We need a hub for the front wheel of a tractor track, 2,000 a year. Positions run along the axis from the wheel's middle plane, outboard positive.

It holds two taper roller cups: 63.5 mm outside and 15.9 wide with its back at −40.4, and 49.225 outside and 14.3 wide with its back at +14. A 40 × 68 × 7 seal runs on a spindle track from −78 to −62.5. A grease cap presses 8 mm deep into the outer cup's bore. Two 3 mm wheel discs with 60.4 mm bores are welded on, the inner one's inboard face at −25.5 and the outer one's outboard face at +25.5. The spindle is at most 28.6 mm thick between the cups. The load is 13.2 kN in the middle plane. The bearings must be greased from outside, in mud and slush.

The discs have to be welded on and S355 welds well, so the hub is turned from hollow bar of that steel. Welding would pull the cup seats out of line, so they are bored afterwards, 0.04 mm under the cups for a press fit.

Outside, a 60 mm nose takes both discs, and an 82 mm barrel gives the inner one a step to sit against at −25.5. The barrel leaves 9 mm of wall round the large cup and 7 mm round the seal. The nose leaves 5.4 mm round the small cup.

The hub runs from −70 to +38. That sinks the seal 1 mm and lets the cap grip its 8 mm clear of the outer cup. Between the cups the bore narrows to 42 mm, which leaves room for grease round the spindle. An M6 nipple hole enters at −36, between the inner cup and the disc.

The model, in OpenSCAD:

```openscad
// Hub.

$fn = 96;
eps = 0.01;

WHEEL_T = 3;
DISC_Z = 24;
// both discs sit on the nose, the inner one against the barrel
HUB_D = 82;
HUB_NOSE = 60;
HUB_IN = -70;
HUB_OUT = 38;
HUB_BORE = 42;
NIPPLE_Z = -36;
// 15112/15250, 09067/09195: bore, outside, widths
INNER_BEARING = [28.575, 63.5, 20.6, 20.6, 15.9];
OUTER_BEARING = [19.05, 49.225, 18, 19.05, 14.3];
INNER_CONE_Z = -61;
OUTER_CONE_Z = 32;
SEAL_D = 68;
SEAL_W = 7;
PRESS_FIT = 0.04;
INNER_CUP_Z = INNER_CONE_Z + INNER_BEARING[2];
OUTER_CUP_Z = OUTER_CONE_Z - OUTER_BEARING[2];

INNER_SEAT = (INNER_BEARING[1] - PRESS_FIT) / 2;
OUTER_SEAT = (OUTER_BEARING[1] - PRESS_FIT) / 2;
HUB_STEP = -DISC_Z - WHEEL_T / 2;
HUB_BARREL = [[HUB_D / 2 - 1, HUB_IN], [HUB_D / 2, HUB_IN + 1]];
HUB_SNOUT = [
    [HUB_D / 2, HUB_STEP],
    [HUB_NOSE / 2, HUB_STEP],
    [HUB_NOSE / 2, HUB_OUT - 2],
    [HUB_NOSE / 2 - 2, HUB_OUT]
];
SEAL_FLOOR = HUB_IN + 1 + SEAL_W;
HUB_INNER_BORE = [
    [HUB_BORE / 2, NIPPLE_Z + 9],
    [INNER_SEAT - 4, NIPPLE_Z + 4],
    [INNER_SEAT - 4, INNER_CUP_Z],
    [INNER_SEAT, INNER_CUP_Z],
    [INNER_SEAT, SEAL_FLOOR + 1],
    [INNER_SEAT + 0.5, SEAL_FLOOR],
    [SEAL_D / 2, SEAL_FLOOR],
    [SEAL_D / 2, HUB_IN + 1],
    [SEAL_D / 2 + 0.5, HUB_IN]
];
HUB_OUTER_BORE = [
    [OUTER_SEAT + 0.5, HUB_OUT],
    [OUTER_SEAT, HUB_OUT - 1],
    [OUTER_SEAT, OUTER_CUP_Z],
    [HUB_BORE / 2, OUTER_CUP_Z]
];

// A round piece from its half section, as [radius, z].
module turned(profile) {
    rotate_extrude()
        polygon(profile);
}

module nipple() {
    translate([-HUB_D / 2, 0, NIPPLE_Z])
        rotate([0, 90, 0]) {
            translate([0, 0, -eps])
                cylinder(r = 3, h = 9 + eps);  // M6
            cylinder(r = 2.5, h = HUB_D / 2);
        }
}

module hub() {
    difference() {
        turned(concat(HUB_BARREL, HUB_SNOUT, HUB_OUTER_BORE, HUB_INNER_BORE));
        nipple();
    }
}

hub();
```
